Please design a small bracket that ties together the two sides of a server cover's air grille and carries its screws. Each cover has two, so 60,000 a year. It is also the grille's earth path to the frame.

Take the datum midway between its two M3 screws, on its front face; x runs right, along the grille. The screws are 9.75 mm either side of the datum. The grille is a steel channel, powder-coated before it is riveted, open to the rear, 33.9 mm wide inside before coating, with sides reaching 7.2 mm behind the datum. Cut-outs in those sides reach 1.4 mm behind it and must stay open for air. At one of the two places, the grille ends 3.3 mm left of the screws, and a wall stands 4.2 mm to their right. Rivets of 2 mm join bracket and grille sides at x −8.5, 4.0 mm behind the datum.

A hand on the grille pushes rearward with up to 50 N. Dry indoor air.

Where the grille stops short of the screws, the bracket has to reach back to it. So it is a small channel: a web 8 mm wide under the screws, with ears that run 12 mm to the left for the rivets. The ears start 2.0 mm behind the front face, 0.6 mm clear of the grille's cut-outs.

It is pressed from 0.8 mm galvanised DX51D in a progressive die. The strip's zinc is left bare, so rivets and screws make contact with the bracket. That alone does not earth the grille, since its powder coat also covers its rivet holes and countersinks. These must be masked when the grille is coated, so that the rivets seat on bare steel.

The bracket is 33.5 mm wide, which leaves 0.2 mm a side for the grille's coating; setting the rivets closes that gap. The screw holes are slots, 4.4 x 3.4 mm, since rivets and screws are placed by different parts. The ears' free corners are rounded to 1 mm.

The model, in CadQuery:

```python
"""Grille bracket. Origin: on its front face, between its screws. Its ears tie the grille's flanges together."""

import cadquery as cq

SHEET = 0.8
GRILLE_TOP = 13.2
GRILLE_W = 35.5
FLANGE_H = 8
CELL_PITCH = 6.5
EAR_REACH, RIVET_REACH, RIVET_Z, EAR_R = 12, 8.5, 8.4, 1
BRACKET_BACK, BRACKET_FRONT = 4.5, 3.5  # web each side of its screws
BRACKET_R, EAR_RELIEF, EAR_PLAY = 0.8, 0.4, 0.2  # the ears clear the coated flanges
BRACKET_W = GRILLE_W - 2 * (SHEET + EAR_PLAY)
RIVET_HOLE = 2.2
SCREW_HOLE = 3.4
SCREW_SLOT = 4.4
SCREW_Y = 1.5 * CELL_PITCH
BRACKET_TOP = GRILLE_TOP - SHEET


def channel(width, height, radius, start, end):
    """A channel of the bracket's sheet along x, open downward, its top at z = 0."""
    bent = cq.Workplane("XY", origin=(start, 0, -height))
    outer = (
        bent.box(end - start, width, height, centered=(False, True, False))
        .edges("|X and >Z").fillet(radius + SHEET)
    )
    inner = (
        bent.box(end - start, width - 2 * SHEET, height - SHEET, centered=(False, True, False))
        .edges("|X and >Z").fillet(radius)
    )
    return outer.cut(inner)


height, bend = FLANGE_H - SHEET, BRACKET_R + SHEET
side = (
    cq.Workplane("XZ")
    .polyline([(-EAR_REACH, -height), (BRACKET_FRONT, -height), (BRACKET_FRONT, 1), (-BRACKET_BACK, 1),
               (-BRACKET_BACK, -bend - EAR_RELIEF), (-EAR_REACH, -bend - EAR_RELIEF)])
    .close()
    .extrude(GRILLE_W, both=True)
    .edges("|Y").edges("<X or <Z").fillet(EAR_R)
)
rivet_holes = (
    cq.Workplane("XZ")
    .center(-RIVET_REACH, RIVET_Z - BRACKET_TOP)
    .circle(RIVET_HOLE / 2)
    .extrude(GRILLE_W, both=True)
)
screw_slots = (
    cq.Workplane("XY")
    .pushPoints([(0, SCREW_Y), (0, -SCREW_Y)])
    .slot2D(SCREW_SLOT, SCREW_HOLE)
    .extrude(-SHEET)
)
bracket = (
    channel(BRACKET_W, height, BRACKET_R, -EAR_REACH, BRACKET_FRONT)
    .intersect(side)
    .cut(rivet_holes)
    .cut(screw_slots)
)

result = bracket
```
